On a robot's lift carriage, a long arm's moment has to reach a guide rail to one side of the arm's housing. Two plates lead there over a length of 169 mm, and they twist too easily. Stiffen them.

Measure from the inside corner where the plates meet:
- An upright plate, 10 thick and 287 high, of which 142 stand above the corner, and a level plate, 10 thick and up to 305 deep, but only 99 where it meets the plate with the guide blocks. Both are S235.
- At the ends of the 169 mm length stand the housing's side and the plate that carries the guide blocks.
- Free room: 100 mm up, because screw heads lie above, and 105 mm back.
- Torque along the length: up to 1.5 kN m, with every lift.
- Added mass rides on the lift.
- 12 a year.

Open plates are poor in torsion and closed boxes are good, so the cheapest cure is to close a box in the corner. One folded angle does it: S235, 4 mm thick, 95 mm deep and 90 high, 169 long. It is laser-cut and needs one bend. Its edges are welded to the two plates, and its ends to the housing and the block plate.

The two plates alone have a torsion constant of at most (287 + 305) x 10³ / 3 = 0.2 million mm⁴. The box has about 5.0 million, some 25 times as much, so the far rail really takes its share.

The angle's wall is the thinnest in the box and sees 1,500,000 / (2 x 9,100 x 4) = 21 MPa. Four millimetres is plenty.

Once welded, the box is shut. A 6 mm hole in the upright leg lets hot air out.

CAD program (OpenSCAD, mm):

```openscad
// Torsion angle. Closes a box with the upright and the level plate, so that the guide blocks beyond share the arm's moment.
// The plates' inside corner runs along X at Y = 0, Z = -90, and the block plate is at X = 0. The angle's upright leg is at -Y.

$fn = 96;

SHEET = 4;
GUIDE_H = 40;
SEAT_CUT = 2;
SHIM_T = 3;
FAR_LEG = -315;
Y_PAD = [40, 10];
HOUSING_W = 170;
WEB_T = 10;
TORSION_BOX = [95, 90];
Y_SEAT = FAR_LEG + Y_PAD[1] - SEAT_CUT;
SLIDE_PLATE_X = Y_SEAT + GUIDE_H + SHIM_T;

w = TORSION_BOX[0];
h = TORSION_BOX[1];
length = -HOUSING_W / 2 - SLIDE_PLATE_X - WEB_T;
eps = 0.01;

module rounded_rectangle(size, r) {
    offset(r = r)
        square([size[0] - 2 * r, size[1] - 2 * r], center = true);
}

// A folded angle along X, its back on Z = 0 and its upright leg reaching down to -h.
module angle(w, h, length, t = SHEET) {
    rotate([90, 0, 90])
        linear_extrude(length)
            difference() {
                intersection() {
                    translate([0, -h]) rounded_rectangle([2 * w, 2 * h], 2 * t);
                    translate([-w, -h]) square([w, h]);
                }
                translate([0, -h]) rounded_rectangle([2 * w - 2 * t, 2 * h - 2 * t], t);
            }
}

difference() {
    angle(w, h, length);
    translate([length / 2, -w - eps, -h / 2])
        rotate([-90, 0, 0])
            cylinder(d = 6, h = w + eps); // vent
}
```
